The robot's left side needs its white outer panel. Datum: x from the centre line, y rearward from the middle axle, z from the floor.

The body's surface is given. At z = 395 it lies at x = 245 from y = -100 to 110, 239 at y = -212, 233 at y = 248 and 204 at y = 305. It leans out to x = 249 at z = 575, where the deck's rim begins. Black shells lie 2.2 mm under it, the side one up to z = 500. That shell has 3.8 mm locating holes at y = -62, z = 470 and at y = 122, z = 400. Two deck brackets, 24 mm wide, are bonded inside near the top, at y = -137 and 122.

The black front shows below a line from y = -293, z = 562 to y = -72, z = 356; the tail lamp ends at z = 336 and the skirt at 330. A body joint at y = -195 should appear to run on up the panel. Sun, rain, knocks. 500 a year.

White plastic in full sun calls for ASA, which keeps its colour. The surface curves both ways and needs pegs behind it, so the panel is injection moulded. It is 2 mm thick, which leaves 0.2 mm for adhesive over the shells.

Everything is drawn along x. The panel leaves its mould and goes onto the body in the same straight line, with 0.6 degrees of draft on its edges. Two pegs, 3 mm across and 4 mm long, point the same way and enter the shell's holes with 0.4 mm all round. They place the panel while the adhesive sets.

It runs from y = -332 to 305 and from about z = 350 to the deck. Its front edge follows the given slope, rounded 45 and 60 mm at its ends. A vee groove 0.5 mm deep at y = -195, from the panel's front edge at z = 471 upward, continues the body joint without splitting the panel in two.

The part in FreeCAD (millimetres):

```python
"""Left side panel."""

import math

import FreeCAD as App
import Part
from FreeCAD import Vector

HULL_ROWS = [
    (85, -275, -274, -272, (171, -268), (172, -248), 177, 150, 177, (175, 280), (172, 326)),
    (110, -286, -285, -283, (171, -278), (172, -257), 177, 150, 177, (175, 280), (172, 328)),
    (135, -297, -296, -293, (171, -287), (172, -266), 177, 150, 177, (175, 280), (172, 330)),
    (160, -308, -307, -304, (171, -297), (172, -275), 177, 150, 177, (175, 280), (172, 332)),
    (185, -320, -319, -315, (171, -308), (172, -285), 177, 150, 177, (175, 280), (172, 334)),
    (205, -329, -328, -324, (171, -316), (172, -292), 177, 150, 177, (175, 280), (172, 334)),
    (218, -335, -334, -329, (171, -321), (173, -296), 178, 155, 181, (179, 280), (175, 334)),
    (230, -340, -339, -334, (173, -325), (175, -298), 180, 165, 211, (206, 272), (192, 323)),
    (242, -345, -344, -338, (175, -327), (177, -299), 182, 168, 241, (233, 260), (206, 313)),
    (256, -350, -349, -340, (178, -328), (180, -299), 185, 156, 242, (235, 258), (208, 312)),
    (272, -355, -353, -342, (181, -327), (185, -296), 190, 137, 242, (235, 258), (208, 312)),
    (287, -358, -356, -344, (187, -324), (200, -290), 207, 118, 243, (236, 258), (208, 312)),
    (302, -360, -358, -345, (190, -321), (214, -283), 226, 100, 243, (237, 258), (208, 312)),
    (315, -361, -359, -345, (192, -319), (224, -276), 242, 88, 244, (237, 258), (208, 312)),
    (330, -362, -360, -345, (192, -319), (224, -276), 244, 88, 244, (237, 258), (208, 312)),
    (355, -362, -360, -345, (192, -319), (224, -276), 244, 88, 244, (237, 258), (208, 312)),
    (395, -362, -360, -345, (191, -318), (224, -275), 245, 88, 245, (237, 258), (208, 312)),
    (435, -360, -358, -344, (190, -317), (224, -274), 245, 88, 245, (237, 258), (207, 311)),
    (462, -360, -358, -344, (190, -317), (224, -274), 246, 88, 246, (236, 258), (207, 311)),
    (482, -364, -362, -346, (190, -319), (224, -275), 246, 88, 246, (236, 258), (206, 310)),
    (505, -386, -383, -362, (190, -327), (225, -278), 247, 88, 247, (235, 258), (206, 310)),
    (540, -418, -415, -391, (190, -345), (226, -287), 248, 88, 247, (234, 258), (205, 309)),
    (575, -449, -446, -422, (192, -371), (227, -302), 249, 88, 248, (233, 258), (204, 308)),
    (610, -480, -477, -453, (194, -397), (228, -317), 250, 88, 249, (232, 258), (203, 307)),
    (645, -511, -508, -484, (196, -423), (229, -332), 251, 88, 250, (231, 258), (202, 306)),
]
TAIL_Y = 340
SKIN_T = 2.0
DECK_Z = 575  # lower edge of rim frame
FRONT_SEAM = -195
PANEL_SEAM = (5.2, 450, 0.5)  # the front seam runs on up the side panel as a groove: near which u, from which height (below the panel's edge, so that it cuts right through it), depth
LOFT_STEP = 6
PANEL_OUTLINE = [(-332, DECK_Z - 0.6, 0), (-332, 572, 0), (-293, 562, 60), (-72, 356, 45), (305, 350, 25), (305, DECK_Z - 0.6, 0), (-16, DECK_Z, 0), (-24, DECK_Z, 0)]
PEG_D = 3
PEG_L = 4
PEGS = [(6.3, 470), (9.35, 400)]


def corners(points, x, grow):
    """A wire at x through corners (y, z, radius), counter-clockwise, with every side moved out by grow."""
    places = [Vector(x, y, z) for y, z, _ in points]
    stops = []
    for i, (_, _, radius) in enumerate(points):
        p = places[i]
        d1 = (p - places[i - 1]).normalize()
        d2 = (places[(i + 1) % len(places)] - p).normalize()
        n1, n2 = Vector(0, d1.z, -d1.y), Vector(0, d2.z, -d2.y)
        p = p + (n1 + n2) * (grow / (1 + n1.dot(n2)))
        if radius:
            radius += grow if d1.cross(d2).x > 0 else -grow
            half_turn = d1.getAngle(d2) / 2
            reach = radius * math.tan(half_turn)
            middle = p + (d2 - d1).normalize() * (radius * (1 / math.cos(half_turn) - 1))
            stops.append((p - d1 * reach, middle, p + d2 * reach))
        else:
            stops.append((p,))
    edges = []
    for here, after in zip(stops, stops[1:] + stops[:1]):
        if len(here) == 3:
            edges.append(Part.Arc(*here).toShape())
        edges.append(Part.LineSegment(here[-1], after[0]).toShape())
    return Part.Wire(edges)


def net_row(z, nose, cheek, temple, corner, shoulder, well, step, flank, hip, heel):
    plan = [(0, nose), (75, cheek), (148, temple), corner, shoulder, (well - 3, -225), (well, -100), (well, step - 60), (well, step - 20),
            (flank, step + 20), (flank - (flank - 177) / 30, step + 60), hip, heel, (135, TAIL_Y), (0, TAIL_Y)]
    return [(x, y, z) for x, y in plan + [(-x, y) for x, y in plan[-2:0:-1]]]


HULL_NET = [net_row(*row) for row in HULL_ROWS]


def blend(points, t):
    """Point and tangent of the uniform cubic B-spline on these control points."""
    k = math.floor(t)
    t -= k
    four = [points[(k + i) % len(points)] for i in (-1, 0, 1, 2)]
    weights = ((1 - t) ** 3 / 6, (3 * t ** 3 - 6 * t * t + 4) / 6, (-3 * t ** 3 + 3 * t * t + 3 * t + 1) / 6, t ** 3 / 6)
    rates = (-(1 - t) ** 2 / 2, (3 * t * t - 4 * t) / 2, (-3 * t * t + 2 * t + 1) / 2, t * t / 2)
    return [[sum(w * v for w, v in zip(ws, column)) for column in zip(*four)] for ws in (weights, rates)]


def meridian(u):
    return [point + tangent for point, tangent in (blend(row, u) for row in HULL_NET)]


def hull(u, z, depth=0.0):
    """The point at height z that lies depth under the body's outside; u runs from the nose (0) along the left side to the tail (14)."""
    line = meridian(u)
    v = max(sum(row[0] <= z for row in HULL_ROWS) - 0.5, 1)
    for _ in range(12):
        (x, y, h, ux, uy, _), (vx, vy, vz, *_) = blend(line, v)
        normal = (uy * vz, -ux * vz, ux * vy - uy * vx)
        size = math.sqrt(sum(n * n for n in normal))
        point = [p - depth * n / size for p, n in zip((x, y, h), normal)]
        if abs(z - point[2]) < 1e-4:
            break
        v += (z - point[2]) / vz
    return Vector(point[0], point[1], z)


def hull_line(u0, u1, z, depth):
    count = round((u1 - u0) * 3)
    curve = Part.BSplineCurve()
    curve.interpolate(Points=[hull(u0 + (u1 - u0) * k / count, z, depth) for k in range(count + 1)],
                      Parameters=[float(k) for k in range(count + 1)])
    return curve


def levels(z0, z1):
    count = math.ceil((z1 - z0) / LOFT_STEP)
    return [z0 + (z1 - z0) * k / count for k in range(count + 1)]


def hull_wall(u0, u1, z0, z1, depth, thickness):
    """A stretch of the body's wall, lofted through level sections."""
    sections = []
    for z in levels(z0, z1):
        outer, inner = hull_line(u0, u1, z, depth), hull_line(u0, u1, z, depth + thickness)
        sections.append(Part.Wire([
            outer.toShape(),
            Part.LineSegment(outer.EndPoint, inner.EndPoint).toShape(),
            inner.toShape(),
            Part.LineSegment(inner.StartPoint, outer.StartPoint).toShape(),
        ]))
    return Part.makeLoft(sections, True, False)


PANEL_SKIN = ((3, 12.5), (344, 580))
PANEL_SPAN = (180, 235, 260, 0.6)  # start, where the outline is true, end, draft


def skin_prism():
    """A skin's outline, drawn through the body along the way that it goes on."""
    start, true, end, draft = PANEL_SPAN
    slope = math.tan(math.radians(draft))
    return Part.makeLoft([corners(PANEL_OUTLINE, x, (true - x) * slope) for x in (start, end)], True, True)


def pegs():
    way = Vector(1, 0, 0)
    row = []
    for u, z in PEGS:
        place = hull(u, z, SKIN_T / 2)
        tip = place - way * (PEG_L + SKIN_T / 2)
        shoulder = tip + way * 1.5
        cone = Part.makeCone(PEG_D / 2 - 0.4, PEG_D / 2, 1.5, tip, way)
        row.append(cone.fuse(Part.makeCylinder(PEG_D / 2, PEG_L + SKIN_T / 2 - 1.5, shoulder, way)))
    return row


def skin():
    wall = hull_wall(*PANEL_SKIN[0], *PANEL_SKIN[1], 0, SKIN_T)
    panel = wall.common(skin_prism())
    for peg in pegs():
        panel = panel.fuse(peg)
    return panel


def panel_seam():
    """A vee, drawn up the body's side."""
    u, bottom, depth = PANEL_SEAM
    sections = []
    for z in (bottom, (bottom + DECK_Z) / 2, DECK_Z + 2):
        p0, p1 = hull(u - 0.1, z), hull(u + 0.1, z)
        x = p0.x + (p1.x - p0.x) * (FRONT_SEAM - p0.y) / (p1.y - p0.y)
        tip = Vector(x - depth, FRONT_SEAM, z)
        sections.append(Part.makePolygon([tip, Vector(x + depth, FRONT_SEAM - 2 * depth, z), Vector(x + depth, FRONT_SEAM + 2 * depth, z), tip]))
    return Part.makeLoft(sections, True, False)


def make_left_side_panel():
    return skin().cut(panel_seam())


result = make_left_side_panel()
Part.show(result)
```
